The rear of a field robot's hull needs a removable outer skin that carries the controls. Datum is the middle of the lower edge of its upright face, 108 mm high. Above, the hull leans in by 42 degrees over 60 mm of height to a level top; below, it leans in by 40. The hull's sides are 382 mm apart. M4 threads lie at ±181, 16 up the face; ±181, 12 down the lower slope; and ±120, 30 in along the top. Level 25 mm bumper tubes pass at ±168, 27 below datum. On the face sit a stop button (22.3 hole) at -136, 37; buttons of 12 and 8 mm at -136, 64 and -10, 47; an 81 × 49 pane at -65, 48; and a 152 × 62 door opening at 88, 47. Lamps shine through at ±110, 27 up the upper slope. Rain and mud; 200 a year.

One sheet with three bends has no seam to leak, and at 200 a year it needs no press tool. I use 2 mm 5052-H32, which takes an inner bend radius of 2 mm. All openings are laser cut in the flat.

Three bends add up their errors, so the M4 screws get 5 mm holes. The cover is 380 mm wide, which leaves 1 mm to each side of the hull.

A level 25 mm tube cuts the 40 degree slope in an oval of 32.6 × 25 mm. The slots there are 42 × 31, so paint never touches the tube, and sealing is left to what lies behind.

The two small buttons get 0.4 mm of play, part of which the powder coat fills. The stop button needs at least 22.3 mm under the coat, which takes 0.16 mm and would leave 22.14 mm of a hole cut at 22.3. I cut it at 22.6 mm: that leaves 22.44, with 0.14 mm in hand for the scatter of laser and coat. The pane has 0.3 mm all round and can sit flush in its opening. The lamps show through slots of 68 × 11 mm.

The model, in build123d:

```python
"""Rear cover."""

import math
from build123d import *

DOWN = (Align.CENTER, Align.CENTER, Align.MAX)
SIDES = (-1, 1)


def tan(degrees):
    return math.tan(math.radians(degrees))


def cos(degrees):
    return math.cos(math.radians(degrees))


def sin(degrees):
    return math.sin(math.radians(degrees))


def pair(dx, about=(0, 0)):
    return [(about[0] + i * dx / 2, about[1]) for i in SIDES]


HULL_TOP = 357
FACE_Z = 189
FACE_H = 108
BROW_ANGLE = 42
CHIN_ANGLE = 40
BROW_H = HULL_TOP - FACE_Z - FACE_H
CROWN_L = 41
COVER_W = 380
COVER_T = 2
CHIN_L = 65
COVER_HOLE = 5  # takes up the scatter of the bends
FACE = Plane((0, 0, 0), (1, 0, 0), (0, -1, 0))
BROW = Plane((0, 0, FACE_H), (1, 0, 0), (0, -cos(BROW_ANGLE), sin(BROW_ANGLE)))
CHIN = Plane((0, 0, 0), (1, 0, 0), (0, -cos(CHIN_ANGLE), -sin(CHIN_ANGLE)))
CROWN = Plane((0, BROW_H * tan(BROW_ANGLE), FACE_H + BROW_H), (1, 0, 0), (0, 0, 1))
COVER_SCREW_SPAN = 362
COVER_SCREWS = [plane * Pos(at) for plane, row in ((FACE, pair(COVER_SCREW_SPAN, (0, 16))), (CHIN, pair(COVER_SCREW_SPAN, (0, -12))), (CROWN, pair(240, (0, 30)))) for at in row]
STOP_AT, STOP_HOLE = (-136, 37), 22.6  # the powder leaves 22.44 of it; the IEC 60947-5-1 panel hole is at least 22.3
RESET_AT, RESET_D = (STOP_AT[0], 64), 12
POWER_AT, POWER_D = (-10, 47), 8
PANEL_PLAY = 0.4  # of which the powder takes 0.16
DISPLAY_AT, DISPLAY_W, DISPLAY_H = (-65, 48), 77, 45
PANE_LAP, PANE_PLAY = 2, 0.3
REAR_HOLES = {STOP_AT: STOP_HOLE, RESET_AT: RESET_D + PANEL_PLAY, POWER_AT: POWER_D + PANEL_PLAY}
PANE = (DISPLAY_W + 2 * PANE_LAP, DISPLAY_H + 2 * PANE_LAP)
DOOR_AT, DOOR_OPENING, DOOR_R = (88, 47), (152, 62), 2
LIGHTS = pair(220, (0, 27))
LIGHT_L, LIGHT_W = 68, 11
BUMPER_SPAN, BUMPER_Z = 336, 162
LEG_SLOT_COVER = (42, 31)


def bore(d, depth):
    Cylinder(d / 2, depth, align=DOWN, mode=Mode.SUBTRACT)


def folded(outer, thickness, plane=Plane.YZ):
    """The section of a sheet whose one face follows these corners, the metal to their right; inner radius = thickness."""
    points = [Vector(p) for p in outer]
    ways = [(b - a).normalized() for a, b in zip(points, points[1:])]
    rights = [Vector(w.Y, -w.X) for w in ways]
    inner = [p + (a + b) * (thickness / (1 + a.dot(b))) for p, a, b in zip(points, [rights[0], *rights], [*rights, rights[-1]])]
    with BuildSketch(plane) as strip:
        with BuildLine():
            for line, hand in ((points, -1), (inner, 1)):
                radii = [thickness * (2 if a.cross(b).Z * hand > 0 else 1) for a, b in zip(ways, ways[1:])]
                FilletPolyline(*line, radius=radii)
            Line(points[0], inner[0])
            Line(points[-1], inner[-1])
        make_face()
    return strip.sketch


def end_section(depth, thickness, chin):
    """Chin, face, brow and crown, so deep under the cover's outer face."""
    low = CHIN.from_local_coords((0, -chin, -depth))
    top = CROWN.origin
    return folded([(low.Y, low.Z), (depth, depth * tan(CHIN_ANGLE / 2)), (depth, FACE_H - depth * tan(BROW_ANGLE / 2)),
                   (top.Y + depth * tan(45 - BROW_ANGLE / 2), top.Z - depth), (top.Y + CROWN_L, top.Z - depth)], thickness)


def cut_leg_slots(size, depth):
    """Where the bumper's legs pass the chin, so deep under its outer face."""
    along = (FACE_Z - BUMPER_Z + depth * sin(CHIN_ANGLE)) / cos(CHIN_ANGLE)
    with BuildSketch(CHIN) as slots:
        with Locations(pair(BUMPER_SPAN, (0, -along))):
            SlotOverall(*size, rotation=90)
    extrude(slots.sketch, amount=-8, mode=Mode.SUBTRACT)


holes = REAR_HOLES
door = True

with BuildPart() as cover:
    extrude(end_section(0, COVER_T, CHIN_L), amount=COVER_W / 2, both=True)
    with BuildSketch(BROW):
        with Locations(LIGHTS):
            SlotOverall(LIGHT_L, LIGHT_W)
    with BuildSketch(FACE):
        for at, d in holes.items():
            with Locations(at):
                Circle(d / 2)
        with Locations(DISPLAY_AT):  # for the pane over the display
            RectangleRounded(PANE[0] + 2 * PANE_PLAY, PANE[1] + 2 * PANE_PLAY, 2)
        if door:
            with Locations(DOOR_AT):
                RectangleRounded(*DOOR_OPENING, DOOR_R)
    extrude(amount=-COVER_T, mode=Mode.SUBTRACT)
    cut_leg_slots(LEG_SLOT_COVER, COVER_T / 2)
    with Locations(COVER_SCREWS):
        bore(COVER_HOLE, COVER_T)

result = cover.part
```
